Inside a drill's motor, air comes down past the windings to a 68 mm fan, and this part must lead it into the fan's middle and stop it from turning back up. Heights count from the bearing plate, radii from the motor's axis: the blades end at 17 mm, shell ribs on a 72 mm circle start at 21.5 mm, the 65 mm winding ends hang down to 28.5 mm and the field's core starts at 39.5 mm. Two screw heads under the core, one in front of the axis and one behind, reach out to a radius of 33.5 mm and hang down to 34.3 mm. The shell is about 88 mm wide inside and reaches 42 mm behind the axis and, with corners of about 38 mm radius, 60 mm in front; screw bosses up to 6.5 mm in radius stand 39 mm in front and 38 mm behind, 40 mm to each side, and a socket wall 30 mm wide comes within 48.5 mm in front. It sits in warm air beside live windings, and 3,000 are made a year.

Air that leaks round the edge only circulates, so the plate nearly fills the shell, with less than 1 mm at the sides and about 3 mm round the front corners, and is notched round the screw bosses and socket wall. It lies 1.5 mm above the blades, with a 52 mm eye that feeds them from inside.

A skirt rises from the plate to 1.5 mm below the field's core and surrounds the winding ends and, 0.5 mm clear, the screw heads, so nearly all the air leaving the motor goes to the eye. Its upper part fits inside the ribs with 0.4 mm to spare. A shoulder stops 0.3 mm under them, and four 18.5 mm legs stand on the bearing plate outside the fan. The part is thus trapped and needs no screws.

Glass-filled, flame-retardant nylon insulates and stands the warmth. At this volume one moulding gives plate, skirt and legs together, with a 1.6 mm plate and draft on skirt and legs.

The part in CadQuery (millimetres):

```python
"""Fan baffle. It stands on the bearing plate, and the shell's ribs keep it down.

The part's z = 0 is its plate's underside, 18.5 mm above the bearing plate. Its x runs to the rear
from the drill spindle's axis, 34 mm in front of the motor's. The constants' heights count from the drill's sole.
"""

from math import radians, tan
import cadquery as cq

DOWN = (0, 0, -1)
DIE_STOCK = 0.5
MOTOR_X = 34
CASE_TOP = 277.5
GASKET_T = 0.5
PLATE_WEB = 3
PLATE_Z = CASE_TOP + GASKET_T
LONG_SCREWS = [(-5, -40), (-5, 40)]
SHORT_SCREWS = [(72, -40), (72, 40)]
SOCKET_X = -34
PIPE_DEPTH = 13
FIELD_D = 72
RIB_FOOT = 302
BAFFLE_Z, BAFFLE_T, BAFFLE_EYE, BAFFLE_TOP, BAFFLE_LEGS = 299, 1.6, 52, 318.5, (46, 66)
BAFFLE_ROW = (-22.8, 3, 43.6, 75.8, 37, 12)  # it fills the shell, so that the fan's air can't turn back
MOTOR_AT = (MOTOR_X, 0)


def cones(points, way, r, length, draft):
    """Round legs: r at each point, growing by the draft along the way, or shrinking if it is negative."""
    end_r = r + length * tan(radians(draft))
    return cq.Workplane("XY").newObject(
        [cq.Solid.makeCone(r, end_r, length, cq.Vector(*point), cq.Vector(*way)) for point in points]
    )


def window(u0, u1, v0, v1, r, height):
    return (
        cq.Workplane("XY")
        .center((u0 + u1) / 2, (v0 + v1) / 2)
        .rect(u1 - u0, v1 - v0)
        .extrude(height)
        .edges("|Z")
        .fillet(r)
    )


def both_sides(half):
    """The whole outline from its half with the second coordinate positive."""
    return [*half, *[(u, -v) for u, v in reversed(half) if v]]


def section(front, set_back, half, back, front_r, back_r, height):
    return (
        cq.Workplane("XY")
        .polyline(both_sides([(back, half), (front + set_back, half), (front, 0)]))
        .close()
        .extrude(height)
        .edges("|Z")
        .edges(">>X[1]")
        .fillet(front_r)
        .edges("|Z")
        .edges(">X")
        .fillet(back_r)
    )


r, step, top = FIELD_D / 2 - 0.4, RIB_FOOT - 0.3 - BAFFLE_Z, BAFFLE_TOP - BAFFLE_Z

baffle = section(*BAFFLE_ROW, BAFFLE_T).cut(
    window(-40, SOCKET_X + PIPE_DEPTH + 7.5, -16.2, 16.2, 2, BAFFLE_T)
)
for points, notch in ((LONG_SCREWS, 7), (SHORT_SCREWS, 6.5)):
    baffle = baffle.cut(cq.Workplane("XY").pushPoints(points).circle(notch).extrude(BAFFLE_T))
baffle = baffle.cut(cq.Workplane("XY").pushPoints([MOTOR_AT]).circle(BAFFLE_EYE / 2).extrude(BAFFLE_T))

# skirt, with a shoulder under the ribs
skirt = (
    cq.Workplane("XZ", origin=(*MOTOR_AT, 0))
    .polyline([(r - 1.8, 0), (r + 1.6, 0), (r + 1.5, step), (r, step), (r - 0.3, top), (r - 1.5, top)])
    .close()
    .revolve(360, (0, 0, 0), (0, 1, 0))
)

legs = [(MOTOR_X + i * BAFFLE_LEGS[0] / 2, j * BAFFLE_LEGS[1] / 2, 0) for i in (-1, 1) for j in (-1, 1)]

result = baffle.union(skirt).union(
    cones(legs, DOWN, 1.6, BAFFLE_Z - (PLATE_Z + PLATE_WEB - DIE_STOCK), -1)
)
```
